- Small gear on the lower end of an upright shaft. It drives the wheel axle of a toy robot through an acetal face gear.
- All heights are from the shaft's lower end. The shaft is 2 mm steel, knurled, and steps up to 3.2 mm at 4.5 mm. The housing begins at 4.7 mm.
- The face gear has 22 teeth of module 0.7 and 20 degrees. Its axis crosses the shaft's line 5 mm below the end, and its pitch plane lies 4.2 mm from the shaft's axis. Its teeth reach from 2.4 to 3.9 mm.
- Torque is 0.017 N m running and 0.05 N m stalled for about a second, at up to 265 rpm.
- It runs greased, in a drum, and must never slip on the shaft.
- 100,000 a year.

A pitch radius of 4.2 mm at module 0.7 gives 12 teeth. At stall they carry 0.05 / 0.0042 = 12 N. Only 1.5 mm of their length meshes, so bending is 12 / (1.5 x 0.7 x 0.245) = 47 MPa. Dry nylon bears that well. Moist nylon comes near its limit, which I accept for stalls of a second.

I mould it in PA6, which also runs well against the acetal face gear. The gear is 4.5 mm long, three times what the mesh needs, so that the bore grips the whole end of the shaft. The bore is 1.92 mm for the 2 mm knurl, with a lead-in at each end. Pressed up to the step, the gear needs no gauge for its height and stays 0.2 mm clear of the housing.

The teeth are chamfered at the lower end, so that they slide into mesh.

The part in build123d (millimetres):

```python
"""Axle pinion. On the foot of the upright shaft, against its shoulder."""

import math
from build123d import *

MODULE, AXLE_MODULE, BACKLASH = 0.5, 0.7, 0.06  # the last stage has larger teeth, to bear the stalled motor
PINION = 12
TIGHT = 1.92
PINION_WIDE = 4.5
FAR = 400
PLANES = {"x": Plane.YZ, "y": Plane.XZ, "z": Plane.XY}


def sin(degrees):
    return math.sin(math.radians(degrees))


def cos(degrees):
    return math.cos(math.radians(degrees))


def tan(degrees):
    return math.tan(math.radians(degrees))


def level(axis, at):
    """The sketch plane across that axis: it is drawn in (y, z), (x, z) or (x, y)."""
    return PLANES[axis].offset(-at if axis == "y" else at)


def both(half):
    """An outline from its right half, which is listed upward."""
    return [*half, *((-p[0], *p[1:]) for p in reversed(half) if p[0])]


def box_points(u0, u1, v0, v1, radius=0):
    return [(u0, v0, radius), (u1, v0, radius), (u1, v1, radius), (u0, v1, radius)]


def outline(points, inset=0.0):
    """A closed wire, moved in by inset. A point is (u, v), (u, v, corner radius), or (u, v, "arc") in the middle of an arc."""
    spots = [Vector(p[0], p[1]) for p in points]
    turn = math.copysign(1, sum(a.cross(b).Z for a, b in zip(spots, spots[1:] + spots[:1])))
    corners = []
    for k, (p, spot) in enumerate(zip(points, spots)):
        a, b = (spot - spots[k - 1]).normalized(), (spots[(k + 1) % len(spots)] - spot).normalized()
        spot += Vector(-a.Y - b.Y, a.X + b.X) * (turn * inset / (1 + a.dot(b)))
        kind, bend = p[2] if len(p) > 2 else 0, a.get_angle(b)
        if kind and kind != "arc":
            radius = max(kind - inset * turn * math.copysign(1, a.cross(b).Z), 0.2)
            reach = radius * tan(bend / 2)
            corners.append([spot - a * reach, spot + (b - a).normalized() * (radius / cos(bend / 2) - radius), spot + b * reach])
        else:
            corners.append([spot, None] if kind else [spot])
    edges = []
    for k, corner in enumerate(corners):
        after = corners[(k + 1) % len(corners)]
        if len(corner) == 3:
            edges.append(Edge.make_three_point_arc(*corner))
        if len(corner) == 2:
            edges.append(Edge.make_three_point_arc(corners[k - 1][-1], corner[0], after[0]))
        elif len(after) != 2 and (after[0] - corner[-1]).length > 1e-6:
            edges.append(Edge.make_line(corner[-1], after[0]))
    return Wire(edges)


def prism(axis, points, start, end, draft=0.0, inset=0.0, true_at=None):
    """An outline drawn along an axis. It narrows by draft from start to end, and has its own size at true_at, or else at start."""
    if not draft:
        return Solid.extrude(level(axis, start) * Face(outline(points, inset)), level(axis, end).origin - level(axis, start).origin)
    slope, true_at = math.copysign(1, end - start) * tan(draft), start if true_at is None else true_at
    return Solid.make_loft([level(axis, h) * outline(points, inset + slope * (h - true_at)) for h in (start, end)], ruled=True)


def turned(axis, points, at=(0, 0), inset=0.0):
    """A profile of (radius, place along the axis), turned about that axis. An open profile is closed to the axis."""
    if inset:
        points = [p if len(p) < 3 or p[2] == "arc" or p[2] > inset + 0.2 else p[:2] for p in points]
        section = Face(outline(both(points), inset)) & Face(outline(box_points(0, FAR, -FAR, FAR)))
    else:
        section = Face(outline([(0, points[0][1]), *points, (0, points[-1][1])] if points[0][0] and points[-1][0] else points))
    return about(axis, section, at)


def about(axis, section, at=(0, 0)):
    plane = Plane(PLANES[axis].from_local_coords(at), z_dir={"x": (1, 0, 0), "y": (0, 1, 0), "z": (0, 0, 1)}[axis])
    return Solid.revolve(plane * Rot(0, 0, 101) * Rot(90, 0, 0) * section.face(), 360, Axis(plane.origin, plane.z_dir))


def shaft_hole(d, z0, z1, at=(0, 0)):
    """A bore along z, with a lead-in at each end."""
    return turned("z", [(d / 2 + 0.4, z0 - 0.1), (d / 2, z0 + 0.3), (d / 2, z1 - 0.3), (d / 2 + 0.4, z1 + 0.1)], at)


def involute(angle):
    return math.tan(angle) - angle


def half_tooth(teeth, r, module):
    """Half the angle, in radians, that an involute tooth of 20 degrees takes up at radius r."""
    pitch = module * teeth / 2
    return (math.pi * module / 2 - BACKLASH) / (2 * pitch) + involute(math.radians(20)) - involute(math.acos(min(pitch * cos(20) / r, 1)))


def spur(teeth, z0, z1, gap_at_y=False, module=MODULE):
    pitch = module * teeth / 2
    root, tip = pitch - 1.25 * module, pitch + module
    foot = max(pitch * cos(20), root)
    flank = [*([(root,)] if foot > root else []), (foot,), ((foot + tip) / 2, "arc"), (tip,)]
    points = []
    for k in range(teeth):
        middle = 90 + (k + gap_at_y / 2) * 360 / teeth
        for way, steps in ((-1, flank), (1, flank[::-1])):
            points += [(r * cos(t := middle + way * math.degrees(half_tooth(teeth, r, module))), r * sin(t), *more) for r, *more in steps]
    return prism("z", points, z0, z1)


def pinion_teeth(foot, top, module=MODULE):
    """The ends of the teeth are chamfered at the foot, to slide into mesh."""
    tip = module * (PINION / 2 + 1)
    return spur(PINION, foot, top, module=module) & turned("z", [(tip - 0.8, foot - 0.2), (tip + 0.4, foot + 0.6), (tip + 0.4, top + 1)])


with BuildPart() as gear:
    add(pinion_teeth(0, PINION_WIDE, AXLE_MODULE))
    add(shaft_hole(TIGHT, 0, PINION_WIDE), mode=Mode.SUBTRACT)

result = gear.part
```
